- Keeps rain and dust (IP65) out of a drone's electronics bay where a servo stands through its floor.
- Datum: the middle of the servo's case.
- The case is 40.4 x 20 mm with 1 mm corner radii. It is pushed up through the floor from below at assembly and may have to come out again.
- The floor is a 2 mm aluminium plate with a window of 42 x 21.6 mm, so a gap of 0.8 mm runs round the case.
- The case rises 18.7 mm above the floor, with straight sides.
- Two beams stand on the floor along the case's long sides, 32 mm apart.
- The servo is bolted elsewhere and puts no load on this part.
- One per aircraft, 100 a year.

A gap of 0.8 mm round a case that must still slide out suggests a lip and not a filled joint. The seal is a flat piece of EPDM, 2 mm thick, bonded to the floor inside the bay.

Its opening is 39.4 x 19 mm, smaller than the case by 0.5 mm on every side, so the rubber stretches round it and grips. The lip stands 1.3 mm beyond the window's edge, free to bend up as the servo comes through.

Outside it measures 52 x 31 mm. That fits between the beams with 0.5 mm on each side and leaves a bonding strip at least 4.7 mm wide round the window. The outer corners are rounded to 6 mm so that they don't peel.

It is laser-cut from sheet, so it needs no mould.

CAD program (FreeCAD, mm):

```python
"""Servo seal. Bonded to the bay's floor round the servo's window."""

import FreeCAD as App
import Part
from FreeCAD import Vector

SERVO = (40.4, 20, 36.7)
SERVO_SEAL, SEAL_GRIP = (52, 31, 2), 0.5


def slab(length, width, height, corner):
    piece = Part.makeBox(length, width, height, Vector(-length / 2, -width / 2, 0))
    upright = [e for e in piece.Edges if e.BoundBox.ZLength > height / 2]
    return piece.makeFillet(corner, upright)


size = SERVO_SEAL
length, width = (side - 2 * SEAL_GRIP for side in SERVO[:2])
way = slab(length, width, size[2], corner=1)

seal = slab(*size, corner=6).cut(way)

result = seal
Part.show(result)
```
